Needed: the bottom of a heated chemical tank, 36 a year. The tank's wall is PVDF, 10 mm thick, 280 × 300 mm outside with corners of radius 30, and stands on this part with a welded seam.

From the middle, two pipes of 20 mm outside and 16 mm bore are welded on from below: the feed at (20, −115) and the drain at (118, 100). A temperature probe with thread M12 × 1 screws in at (−70, −20). The liquid stands 260 mm deep at up to 70 °C and may be ammonia, hydrochloric or hydrofluoric acid. The tank hangs from its upper part, so nothing supports it from below.

The floor is welded to a PVDF wall and wetted by the same acids and ammonia, so it is PVDF as well. PVDF stands both acids well, but strong hot alkali can crack it, so the ammonia's strength must lie within the resin maker's limit at 70 °C. Its outline follows the wall's outside exactly, 280 × 300 mm with corners of radius 30, which leaves a clean outer edge for the seam.

Hanging free, it carries about 3 kPa of liquid. As a plate held at its edges, 260 mm across and 10 mm thick, it sees roughly 0.3 × 0.003 × 260² / 10² = 0.6 MPa, which is very low even for warm PVDF. The 10 mm also gives the M12 × 1 probe ten turns of thread.

Feed and drain holes are 16 mm, the bore of the pipes. A pipe butts against the underside and is welded round its outside, so there is no step inside to hold old chemical.

It is a flat plate with three holes, routed in one setting.

CAD program (OpenSCAD, mm):

```openscad
// Bath floor. x and y count from its middle, z from the ground under the machine: the plate lies at 560 to 570.

$fn = 96;

eps = 0.01;

SENSOR_THREAD = [12, 1];  // diameter, pitch

PLATE = 10;
TANK = [260, 280];  // the tank's inside
TANK_Z = [570, 840];
TANK_X_OUT = TANK[0] / 2 + PLATE;
TANK_Y_OUT = TANK[1] / 2 + PLATE;
UNDER_TANK = TANK_Z[0] - PLATE;
TANK_BEND = 25;  // at the middle of the wall
TANK_R = TANK_BEND + PLATE / 2;
PIPE_D = 20;
PIPE_WALL = 2;
PIPE_BORE = PIPE_D - 2 * PIPE_WALL;
VALVE_Y = 100;
FILTER_AT = [20, -115];
DRAIN_AT = [118, VALVE_Y];
PROBE_AT = [-70, -20];


// A rectangle about the origin with rounded corners.
module rounded_rectangle(x, y, r) {
    offset(r = r)
        square([x - 2 * r, y - 2 * r], center = true);
}


// Holes through a plate that stands on z = 0.
module holes(places, d, depth) {
    for (place = places)
        translate([place[0], place[1], -eps])
            cylinder(d = d, h = depth + 2 * eps);
}


translate([0, 0, UNDER_TANK])
    difference() {
        linear_extrude(height = PLATE)
            rounded_rectangle(2 * TANK_X_OUT, 2 * TANK_Y_OUT, TANK_R);
        holes([FILTER_AT, DRAIN_AT], PIPE_BORE, PLATE);
        holes([PROBE_AT], SENSOR_THREAD[0], PLATE);
    }
```
